A fuel cell stack is squeezed between two end plates. This one is at the hydrogen inlet. Datum: the middle of its inner face, x across, y up.

- An insulating sheet of 244 × 92 mm lies on the inner face, with O-rings round (110, 20) and in an oval from (−110, 20) to (−16, 20); both seal on this part.
- Eight M4 rods pass at x ±32 and ±94, y ±40.5, each pulling 1.8 kN through 9 mm spring washers. They reach 26.5 mm past the inner face; washers, nut and a 1 mm lead plate need 13.2 mm of that.
- The cells press back at 0.8 MPa, mostly within y ±35.
- A G1/8 inlet valve screws in from outside at (−110, 20).
- Two M4 screws enter from below at x ±110, 6 mm from the inner face.
- Light; damp hydrogen and air; 160 a year.

The rods pull at the edges while the cells push in the middle, so the plate bends over its height: 7.2 kN × 23 mm = 166 N m. The rods' length allows 13.3 mm of thickness, and I use 12.

Solid, that would be heavy, so pockets from outside leave a 2 mm floor. Four ribs 10 mm wide run from rod to rod and give the spring washers their seats. With them the stress is about 110 MPa, well inside 6061-T6. Thin cross ribs divide each column into four pockets. The floor then spans 20.5 mm, and 0.8 MPa bends it to about 42 MPa.

The inner face stays flat for the seals. Metal is left 16 mm high round the gas port, and 13 mm deep above the lower edge for the M4 threads. The plate is milled, with 4.2 mm pocket corners for an 8 mm cutter, then anodised and painted.

The part in CadQuery (millimetres):

```python
"""Inlet plate."""

import cadquery as cq

STACK_W = 244
STACK_H = 92
HEADER_X = 110
PORT_Z = 20
END_T = 12
ROD_X = (-94, -32, 32, 94)
ROD_Z = 40.5
END_SCREW_X, END_THREAD = 110, 9
END_FLOOR, END_RIB, END_ROD_RIB, END_BOSS, END_ROWS, END_POCKET_R = 2, 2, 10, 16, 4, 4.2
SENSOR_X, PURGE_X = -52, -16
G18 = 9.73
CLEAR = {3: 3.4, 4: 4.5, 5: 5.5, 6: 6.6, 10: 11}
PITCH = {3: 0.5, 4: 0.7, 5: 0.8, 6: 1, 10: 1.5}
SIGNS = (-1, 1)


def drilled_depth(d, thread):
    return thread + 3 * PITCH[d]


RODS = [(x, s * ROD_Z) for x in ROD_X for s in SIGNS]


def gas_ports(purge):
    return (SENSOR_X, PURGE_X) if purge else (-HEADER_X,)


def end_pockets(purge):
    """Middle and size of each pocket: between wide ribs under the tie rods, clear of the gas ports and the M4 screws from below."""
    rim, pitch = STACK_W / 2 - END_RIB, (STACK_H - END_RIB) / END_ROWS
    sides = [-rim, *[x + s * END_ROD_RIB / 2 for x in ROD_X for s in SIGNS], rim]
    pockets = []
    for left, right in zip(sides[::2], sides[1::2]):
        rows = [[(k - END_ROWS / 2) * pitch + END_RIB / 2, (k + 1 - END_ROWS / 2) * pitch - END_RIB / 2] for k in range(END_ROWS)]
        if any(left < x < right for x in gas_ports(purge)):
            rows[-2][1], rows[-1][0] = PORT_Z - END_BOSS / 2, PORT_Z + END_BOSS / 2
        if left < END_SCREW_X < right or left < -END_SCREW_X < right:
            rows[0][0] = END_THREAD + 2 * END_RIB - STACK_H / 2
        pockets += [((left + right) / 2, (low + high) / 2, right - left, high - low) for low, high in rows]
    return pockets


purge = False

part = cq.Workplane("XY").box(STACK_W, STACK_H, END_T, centered=(True, True, False))

# the face on the cells stays flat
for x, y, w, h in end_pockets(purge):
    pocket = (
        cq.Workplane("XY", origin=(x, y, END_FLOOR))
        .rect(w, h)
        .extrude(END_T)
        .edges("|Z")
        .fillet(END_POCKET_R)
    )
    part = part.cut(pocket)

part = (
    part.pushPoints([(x, PORT_Z) for x in gas_ports(purge)])
    .circle(G18 / 2)
    .cutThruAll()
    .pushPoints(RODS)
    .circle((4 if purge else CLEAR[4]) / 2)
    .cutThruAll()
)

# blind tapped holes: the thread, then the core drilled deeper
screws = [(s * END_SCREW_X, 0) for s in SIGNS]
result = (
    part.copyWorkplane(cq.Workplane("XZ", origin=(0, -STACK_H / 2, END_T / 2)))
    .pushPoints(screws)
    .circle(4 / 2)
    .cutBlind(-END_THREAD)
    .pushPoints(screws)
    .circle((4 - PITCH[4]) / 2)
    .cutBlind(-drilled_depth(4, END_THREAD))
)
```
